We need the plug that closes the bottom of a 12 mm air cylinder and carries the piston's lower bumper. Take the shoulder in the body as datum.

Below it the body has a 14 mm seat, and a circlip's near face lies 5.4 mm away. An 11 × 1.5 mm O-ring seals the seat. Above the shoulder lies the bumper, a soft ring 10.6 mm across and 4 mm thick. Its bottom lip is 1.2 mm thick with a 5 mm hole, and above the lip it is 6.4 mm wide inside. The bumper must stay put without glue.

At rest the head of the piston's screw is 4 mm above the shoulder; the hardest blow, 1.1 kN, brings it down to 2.7 mm. Pressure is 10 bar. Quantity: 500 a year.

A plain turned plug in 6061-T6 does this, with the bumper's holder in one piece with it. The body of the cap is 5.3 mm long, so it slips in ahead of the circlip with 0.1 mm to spare, and 13.92 mm across to slide into the 14 mm seat.

The O-ring's groove is 2 mm wide with an 11.6 mm root. That leaves 1.2 mm for a 1.5 mm cord, a squeeze of 20%.

On the inner face stands a small stud: a neck 5 mm across and 1.3 mm high for the bumper's 1.2 mm lip, under a 6 mm head with a 0.4 mm lead-in. The lip stretches over the head and snaps in. The stud is 2 mm high in all, so the piston's screw still clears it by 0.7 mm at the hardest blow. Stud, outside and groove are turned from the inner side in one chucking.

The model, in build123d:

```python
"""Rear cap, drawn upside down: the body's shoulder is at z = 0, the plug runs up from it and the bumper's stud points down."""

from build123d import *

EDGE = 0.3  # broken edges
LEAD_IN = 0.4
CAP_D = 14
CAP_L = 5.3
CAP_PLAY = 0.08
CAP_GROOVE_D = 11.6
SEAL_GROOVE_W = 2
ROD_D = 6
NECK_D, NECK_W, STUD_HEAD_H = 5, 1.3, 0.7  # the stud: the bumper's lip snaps into its neck


def half_section(*points, plane=Plane.XZ):
    """A profile of (radius, height) points, to be revolved."""
    with BuildSketch(plane) as profile:
        Polygon(*points, align=None)
    return profile.sketch


def rims(part, radius, z):
    """The circular edges of that radius at that height."""
    return [e for e in part.edges().filter_by(GeomType.CIRCLE) if abs(e.radius - radius) < 0.001 and abs(e.center().Z - z) < 0.001]


UP = (Align.CENTER, Align.CENTER, Align.MIN)
DOWN = (Align.CENTER, Align.CENTER, Align.MAX)


def cap_blank(length):
    """The plug without its stud: the face toward the body's shoulder at z = 0, the O-ring's groove midway along."""
    with BuildPart() as cap:
        Cylinder((CAP_D - CAP_PLAY) / 2, length, align=UP)
        chamfer(cap.edges().filter_by(GeomType.CIRCLE), EDGE)
        low, high = (CAP_L - SEAL_GROOVE_W) / 2, (CAP_L + SEAL_GROOVE_W) / 2
        revolve(half_section((CAP_GROOVE_D / 2, low), (CAP_D, low), (CAP_D, high), (CAP_GROOVE_D / 2, high)), Axis.Z, mode=Mode.SUBTRACT)
    return cap.part


with BuildPart() as cap:
    add(cap_blank(CAP_L))
    Cylinder(NECK_D / 2, NECK_W, align=DOWN)
    with Locations((0, 0, -NECK_W)):
        Cylinder(ROD_D / 2, STUD_HEAD_H, align=DOWN)
    chamfer(rims(cap, ROD_D / 2, -NECK_W - STUD_HEAD_H), LEAD_IN)

result = cap.part
```
